A vise's folding handle needs a piece that joins it to the screw. Distances are from the hinge axis, along the screw.

1. The screw ends in a hexagon, 11.9 mm across flats, from 9.5 to 42.5 mm. A collar stands at 43.4 mm.
2. The piece slips on and off by hand, without tools, and passes on 54 N m.
3. The handle ends in a flat tongue, 13.8 mm thick and 18 wide, with a round end of 9 mm radius and straight sides up to 15 mm from the hinge. It turns on an 8 mm pin that crosses the screw's axis.
4. The handle swings from one side to the other through the line of the screw. It must stop 3.5 degrees past square at each end, so that it rests there when upright.
5. Oily hands, chips, knocks; 5,000 a year.

Knocks and 54 N m on a forked shape point to ductile iron, sand cast and parted through its axis.

The fork's slot is 14 mm wide, 0.2 more than the tongue, between cheeks about 6 mm thick. Its root lies 9.75 mm from the hinge. The tongue's round end turns past it, but the straight sides strike its edges 3.5 degrees beyond square, so the fork itself is the stop on both sides.

The hexagon is 12 mm across flats, which slides freely on 11.9. It runs right through to the fork so that a broach can pass, after a 12.2 mm pilot hole. About 24 mm of it engage the screw. The mouth is countersunk to 15 mm to find the hexagon easily, and at least 5.2 mm of wall stand over the corners. The body ends 35 mm from the hinge, well short of the collar.

CAD program (OpenSCAD, mm):

```openscad
// Socket.

$fn = 96;

hex_af = 12;
pin_d = 8;
socket_l = 35;
socket_d = 25.5;
socket_neck = 9;
belly_x = 20;
belly_d = 27.5;
fork_d = 25;
mouth_d = 15;
fork_r = 10.5;
fork_slope = 9;
fork_w = 14;
pilot_d = 12.2;
lean = 3.5;
eye_r = 9;
fork_top = fork_r / cos(fork_slope) + eye_r * tan(fork_slope);
fork_root = eye_r / cos(lean) + fork_top * tan(lean);
eps = 0.01;

// A box that is centred on the XZ plane.
module block(x0, x1, width, z0, z1) {
    translate([x0, -width / 2, z0])
        cube([x1 - x0, width, z1 - z0]);
}

// The origin is on the hinge; the socket's mouth looks toward +X.
module socket_casting() {
    far = 2 * socket_l;
    far_z = fork_r / cos(fork_slope) + far * tan(fork_slope);
    arc_steps = $fn / 2;
    arc_start = 90 + fork_slope;
    arc_sweep = 180 - 2 * fork_slope;

    intersection() {
        rotate([0, 90, 0])
            rotate_extrude()
                polygon([
                    [0, -fork_r - 1],
                    [0, socket_l],
                    [socket_d / 2, socket_l],
                    [socket_d / 2 + 0.3, socket_l - socket_neck],
                    [belly_d / 2, belly_x],
                    [fork_d / 2, -fork_r - 1],
                ]);
        rotate([90, 0, 0])
            linear_extrude(height = 2 * belly_d, center = true)
                polygon(concat(
                    [for (i = [0 : arc_steps])
                        let (a = arc_start + arc_sweep * i / arc_steps)
                        fork_r * [cos(a), sin(a)]],
                    [[far, -far_z], [far, far_z]]
                ));
    }
}

module hexagon() {
    rotate([0, 90, 0])
        cylinder(h = socket_l + eps, d = hex_af / cos(30), $fn = 6);
}

module pilot() {
    rotate([0, 90, 0])
        cylinder(h = socket_l + eps, d = pilot_d);
}

module mouth() {
    translate([socket_l - mouth_d / 2, 0, 0])
        rotate([0, 90, 0])
            cylinder(h = mouth_d / 2 + eps, r1 = 0, r2 = mouth_d / 2 + eps);
}

module pin() {
    rotate([90, 0, 0])
        cylinder(h = belly_d, d = pin_d, center = true);
}

difference() {
    socket_casting();
    block(-belly_d, fork_root, fork_w, -belly_d, belly_d);
    hexagon();
    pilot();
    mouth();
    pin();
}
```
